Three nested covers close a lifting pedestal, and this part is one of two equal halves of the middle cover, which meet on the pedestal's long centre line. It hangs on a plate 523.6 × 303.6 mm with M5 threads in its edge, 504.8 mm over the floor, at 247.8 mm each side of centre on the long side and 110 mm from the centre line on both ends; the inner cover is 512 × 292 mm outside and ends at 433 mm, and glides on the outer cover leave 527.9 × 307.9 mm. While this cover rises 200 mm the outer one, whose lower edge starts at 287 mm, rises 400 mm, and no gap may open; an 8 mm safety strip hangs under the sheet and must clear a fixed rim at 204 mm. It must be earthed through the plate, and 24 halves are needed a year.

Height comes from the two ends of travel. The sheet runs from 213 to 513 mm. Fully raised, it still laps the inner cover by 433 − 413 = 20 mm and the outer one by 713 − 687 = 26 mm. Fully lowered, its safety strip stops 1 mm above the rim.

Across, the pair measures 526 × 306 mm outside. That leaves 0.9 mm to the glides and 5.8 mm to the inner cover, so the sheet has to be thin and stiff: 1.21 mm steel DC01, laser cut and bent twice into a U. A 1 mm seam keeps the halves from touching.

Bends vary a little, so the four holes are 6.6 mm for M5 screws and give 0.8 mm each way. The powder coat is left off round them, and the screws earth the sheet. Both halves are the same piece, turned round.

CAD program (FreeCAD, mm):

```python
"""Middle cover, one half. z = 0 is the sheet's lower edge, 213 mm over the floor."""

import FreeCAD as App
import Part
from FreeCAD import Vector

COVER_T = 1.21
PLATE_T = 9.53
CLEAR = {3: 3.4, 4: 4.5, 5: 5.5, 6: 6.6, 8: 9, 10: 11, 12: 13.5}
SKIN_HOLE = CLEAR[6]  # for an M5 that meets a bent or welded piece

UPPER_COLLAR_Z = 500
PEDESTAL = (540, 320)
COVER_STEP, COVER_R, COVER_SEAM = 7, 2, 1
MIDDLE_COVER_Z = (213, 513)


def drill(shape, d, places, depth):
    return shape.cut([Part.makeCylinder(d / 2, depth, p, way) for p, way in places])


def cover_size(step):
    """Outside of the outer (0), middle (1) or inner (2) cover."""
    return [v - 2 * step * COVER_STEP for v in PEDESTAL]


def cover_screws(x, y, z):
    """Screws of the near half of a cover, on the edge of the plate that carries it."""
    front = [(Vector(e * (x - 14), -y, z), Vector(0, -1, 0)) for e in (-1, 1)]
    ends = [(Vector(e * x, -110, z), Vector(e, 0, 0)) for e in (-1, 1)]
    return front + ends


def half_round(x, y, r, height):
    """The near half of a block, from the seam to -y, with its two upright corners rounded."""
    block = Part.makeBox(2 * x, y - COVER_SEAM / 2, height, Vector(-x, -y, 0))
    corners = [
        e for e in block.Edges
        if e.BoundBox.ZLength > height / 2 and abs(e.CenterOfMass.y + y) < 0.01
    ]
    return block.makeFillet(r, corners)


step = 1
span = MIDDLE_COVER_Z
plate_z = UPPER_COLLAR_Z

height = span[1] - span[0]
x, y = (v / 2 for v in cover_size(step))
room_x, room_y = x - COVER_T, y - COVER_T

outside = half_round(x, y, COVER_R + COVER_T, height)
inside = half_round(room_x, room_y, COVER_R, height)
part = outside.cut(inside)
part = drill(part, SKIN_HOLE, cover_screws(room_x, room_y, plate_z + PLATE_T / 2 - span[0]), COVER_T)

result = part.removeSplitter()
Part.show(result)
```
